Please design the end wall of the robot's upper body. It holds up one end of the deck and carries a removable panel with fans.

Datum: x from the middle of the base, y from its centre line, z from the floor.

- Tray: floor top at z = 328, side walls' inner faces at y = ±285, end at x = 358. The floor's bends have a 3 mm inner radius. Top lips reach in to y = ±238, with undersides at z = 489. M4 screws come through the side walls at x = 342, z = 343 and 432.
- Deck channels rest at z = 489, with M5 screws at x = 325, y = ±50 and ±150. At y = ±100 they press with up to 500 N each, or 920 N on one side only.
- Panel on the outer face: M4 at y = ±53.5, ±160.5 and ±267.5, z = 338 and 434. Its 80 mm fans at y = ±218, z = 386 and a camera between them reach through.
- Rim: M5 at y = ±205, z = 459.

Two per robot, 200 a year.

Nearly half of this wall has to be open for fans and camera, yet the deck stands on its top edge. It is laser-cut from 3 mm S235 and folded, with no welding.

The top folds inward into a lip 45 mm deep, which gives the deck channels a seat. With the 62 mm of wall left above the opening, the lip forms an angle beam over all but the ends of the 520 mm gap. At worst 920 N stands 170 mm from one end support and 370 mm from the other: 107 Nm, or 37 MPa on about 2,900 mm³. The lip stops 25 mm short of each end of the gap; there the flat wall, 52 mm high, carries 22 Nm at 16 MPa.

The lip is 470 mm wide, so it ends 3 mm short of the tray's own lips at each side. The sides fold back as 24 mm wings for the tray screws. They start 4 mm above the floor, clear of its bends. Over the wings the wall measures 569 mm, 1 mm less than the tray has inside: at the full 570 mm, a small folding error or the paint would jam it. The tray screws draw the sides together. The opening is 82 mm high, just over the fans. The 3 mm sheet is too thin for good threads, so all 22 screws go into pressed-in nuts. The M4 nuts need 6.9 mm from their centres to an edge, or it can bulge as they are pressed in. Eight of them are 7 mm from the opening; if that were 83 mm high, they would have only 6.5 mm. For the outer two, the wall reaches down to the floor as far out as y = ±275, 10 mm below their centres; an edge level with the wings' would leave them 6 mm.

The part in CadQuery (millimetres):

```python
"""Bulkhead. Closes an end of the tray and carries the stiffeners on its lip."""

import math
import cadquery as cq

BODY_X, BODY_Y, BODY_BOTTOM, DECK_TOP = 360, 290, 325, 500  # half length, half width, heights
DECK = 8
PLATE = 3
PANEL = 2
TRAY_X, TRAY_Y, FLOOR, DECK_Z = BODY_X - PANEL, BODY_Y - PANEL, BODY_BOTTOM + PLATE, DECK_TOP - DECK
TRAY_LIP = 50
BULKHEAD_LIP = 45
WING_PLAY = 0.5  # at each side of the tray, for folding errors and paint
DECK_COLUMNS = [x - 25 * math.copysign(1, x) for x in range(-350, 351, 100)]
DECK_ROWS = range(-250, 251, 100)
RIM_SCREWS_Y, RIM_SCREW_Z = (-205, 205), 459
PANEL_Z = 386
PANEL_PITCH = 107
FAN_Y = 218
FAN_SIZE = 80

CLINCH = {4: 5.4, 5: 6.4}  # self-clinching nuts: hole

half, top, wing = TRAY_Y - PLATE - WING_PLAY, DECK_Z - PLATE, TRAY_X - 24
wall_height = top - FLOOR - 14
lip_width = 2 * (TRAY_Y - TRAY_LIP - 3)


def block(origin, length, width, height):
    """A box that starts at the origin in x and z, and is centred on it in y."""
    return cq.Workplane("XY", origin=origin).box(length, width, height, centered=(False, True, False))


# the inner bend radius is the thickness
wings = (
    block((wing, 0, FLOOR + 4), TRAY_X - wing, 2 * half, wall_height)
    .edges("|Z and >X").fillet(2 * PLATE)
    .cut(
        block((wing, 0, FLOOR + 4), TRAY_X - wing - PLATE, 2 * (half - PLATE), wall_height)
        .edges("|Z and >X").fillet(PLATE)
    )
)
lip = (
    block((TRAY_X - BULKHEAD_LIP, 0, FLOOR), BULKHEAD_LIP, lip_width, top - FLOOR)
    .edges(">X and >Z").fillet(2 * PLATE)
    .cut(
        block((TRAY_X - BULKHEAD_LIP, 0, FLOOR), BULKHEAD_LIP - PLATE, lip_width, top - FLOOR - PLATE)
        .edges(">X and >Z").fillet(PLATE)
    )
)
# down to the floor below the outer nuts too, which need 6.9 to an edge
foot = block((TRAY_X - PLATE, 0, FLOOR), PLATE, 550, 8)

# its edges stay 7 from the panel's nuts
window = (
    cq.Workplane("XY", origin=(TRAY_X - PLATE / 2, 0, PANEL_Z))
    .box(PLATE, 2 * FAN_Y + FAN_SIZE + 4, FAN_SIZE + 2)
    .edges("|X").fillet(3)
)

panel_holes = (
    cq.Workplane("YZ", origin=(TRAY_X, 0, PANEL_Z))
    .rarray(PANEL_PITCH, 2 * 48, 6, 2)
    .circle(CLINCH[4] / 2)
    .extrude(-PLATE)
)
wing_holes = (
    cq.Workplane("XZ")
    .pushPoints([(TRAY_X - 16, z) for z in (343, 432)])
    .circle(CLINCH[4] / 2)
    .extrude(TRAY_Y, both=True)
)
rim_holes = (
    cq.Workplane("YZ", origin=(TRAY_X, 0, 0))
    .pushPoints([(y, RIM_SCREW_Z) for y in RIM_SCREWS_Y])
    .circle(CLINCH[5] / 2)
    .extrude(-PLATE)
)
deck_holes = (
    cq.Workplane("XY", origin=(0, 0, top))
    .pushPoints([(DECK_COLUMNS[-1], y) for y in DECK_ROWS[1:-1]])
    .circle(CLINCH[5] / 2)
    .extrude(-PLATE)
)

bulkhead = (
    wings.union(lip)
    .union(foot)
    .cut(window)
    .cut(panel_holes)
    .cut(wing_holes)
    .cut(rim_holes)
    .cut(deck_holes)
)

result = bulkhead
```
